Behind the round brush of a floor scrubber, a curved squeegee collects water between two rubber blades. Wanted is the piece that backs the front blade and closes the suction channel on that side.

- Heights count from the floor, radii from the arc's centre.
- The blade is 3 mm thick, reaches from 0 to 48 mm, spans 115 degrees and has its back at a radius of 329 mm.
- A clamping strip in front of the blade is held by five M5 thumb screws, 35 mm up, at 0, 26 and 52 degrees to each side. Their threads belong to this piece.
- A 3 mm stainless cover plate lies on top, its underside at 49 mm.
- The blade must be free to fold over near the floor.
- Behind the blade, 38 mm are free in the middle.
- Load: 50 N of drag at the blade's tip.
- Dirty water and cleaner; bare hands change the blades. 200 a year.

The blade takes its curve from this wall, so I roll a strip of 2 mm stainless 304 to an inner radius of 329 mm, over the blade's full 115 degrees. Its top edge is TIG welded under the cover plate, which closes the channel and holds the curve.

The wall reaches from 49 down to 16 mm. Above that it supports the rubber, and below it the blade folds freely.

Threads cut in 2 mm sheet would soon strip under thumb screws. Five 6.4 mm holes take M5 press nuts instead, on the channel side, where there is room.

Drag of 50 N at the floor, 49 mm below the weld, gives less than 6 MPa over the whole length, so the thickness serves the nuts and the rolling rather than the load. Hands reach in here, and the strip's outer edges are broken 0.3 mm.

The model, in FreeCAD:

```python
"""Front wall."""

import math
import FreeCAD as App
import Part
from FreeCAD import Vector

EDGE_BREAK = 0.3  # on the cut edges of long sheet pieces that a hand meets
FRONT_WALL = (329, 2, 16, 49)
FRONT_SPAN = 115
FRONT_SCREWS = (-52, -26, 0, 26, 52)
STRAP_Z = 35
CLINCH_HOLE = 6.4
UP = Vector(0, 0, 1)


def polar(r, angle):
    return r * math.cos(math.radians(angle)), r * math.sin(math.radians(angle))


strip = FRONT_WALL
span = FRONT_SPAN
holes = FRONT_SCREWS
hole_d = CLINCH_HOLE
hole_z = STRAP_Z
broken = EDGE_BREAK

r, t, z0, z1 = strip
profile = Part.Face(Part.makePolygon([
    Vector(r, 0, z0),
    Vector(r + t, 0, z0),
    Vector(r + t, 0, z1),
    Vector(r, 0, z1),
    Vector(r, 0, z0),
]))
profile.rotate(Vector(0, 0, 0), UP, 90 - span / 2)
part = profile.revolve(Vector(0, 0, 0), UP, span)
part = part.makeChamfer(broken, part.Edges)

for a in holes:
    way = Vector(*polar(1, 90 + a), 0)
    part = part.cut(Part.makeCylinder(hole_d / 2, t + 2, way * (r - 1) + UP * hole_z, way))

result = part
Part.show(result)
```
